Please design the cover that closes a gearbox over the plain end of its saw spindle and holds that end's bearing in place.

Measure from the housing's machined face, a round aluminium boss about 85 mm across. The bearing bore is 52 mm. The back of the tapered bearing's outer ring lies 4 mm below the face, with a shim of about 0.5 mm on it, 44 mm inside. The spindle's end stands 5 mm below the face, and the bearing's cage needs room inside the ring. A 0.5 mm paper gasket goes under the cover.

A side plate sweeps past 10 mm outside the face whenever the gearbox is tilted. At a stall, the tapered bearings and the spindle's worm together push outwards with up to about 8 kN. Oil is inside, mud outside. We build 200 machines a year with one cover each.

With the side plate 10 mm away, nothing may stand proud. The flange is 8 mm thick on its 0.5 mm gasket, which leaves 1.5 mm, and the four M5 heads sink fully into counterbores 5 mm deep.

A spigot of 51.97 mm centres the cover in the bore. It is 4 mm long, so with the gasket in place it just reaches the shim on the outer ring. The 44 mm pocket inside it is 6 mm deep. It leaves a rim that presses only on the shim and keeps clear of the cage and the spindle's end.

The flange is 76 mm across, and the screws sit on a 64 mm circle, midway between bore and rim. At a stall each of the four takes 2 kN, or 141 MPa on its 14.2 mm². The cover is round and blind, so it is turned from C45, drilled and blackened, with no seal to fit.

The model, in OpenSCAD:

```openscad
/* Spindle cover. Z points out of the gearbox, from 0 at the flange's underside, which lies on the gasket 0.5 mm outside the housing's face.
The sizes that end in _Y count from the machine's middle, where the housing's face is at 92. */

$fn = 96;
eps = 0.01;

edge = 0.5;  // chamfers
SLIP = -0.03;
CLEAR = 5.5;
HEAD_ROOM = [9.5, 5];  // counterbores: diameter, depth
GASKET = 0.5;
CUP_SHIM = [44, 51.8, 0.5];  // inside, outside, thickness
FACE_Y = 92;
COVER_SCREWS = [for (k = [0:3]) 32 * [cos(45 + 90 * k), sin(45 + 90 * k)]];
SIDE_BORE = 52;
SIDE_CUP_Y = 88;
COVER_Y = FACE_Y + GASKET;
COVER_D = 76;
COVER_T = 8;
SPIGOT_END = SIDE_CUP_Y + CUP_SHIM[2] - COVER_Y;
RECESS_END = 2;

module blank() {
    spigot = (SIDE_BORE + SLIP) / 2;
    flange = COVER_D / 2;
    rotate_extrude()
        polygon([
            [0, SPIGOT_END],
            [spigot - edge, SPIGOT_END],
            [spigot, SPIGOT_END + edge],
            [spigot, 0],
            [flange - edge, 0],
            [flange, edge],
            [flange, COVER_T - edge],
            [flange - edge, COVER_T],
            [0, COVER_T]
        ]);
}

module counterbores(points, top) {
    for (p = points) translate(p) {
        translate([0, 0, -1])
            cylinder(d = CLEAR, h = top + 1);
        translate([0, 0, top - HEAD_ROOM[1]])
            cylinder(d = HEAD_ROOM[0], h = HEAD_ROOM[1] + eps);
    }
}

difference() {
    blank();
    translate([0, 0, SPIGOT_END - eps])
        cylinder(d = CUP_SHIM[0], h = RECESS_END - SPIGOT_END + eps);
    counterbores(COVER_SCREWS, COVER_T);
}
```
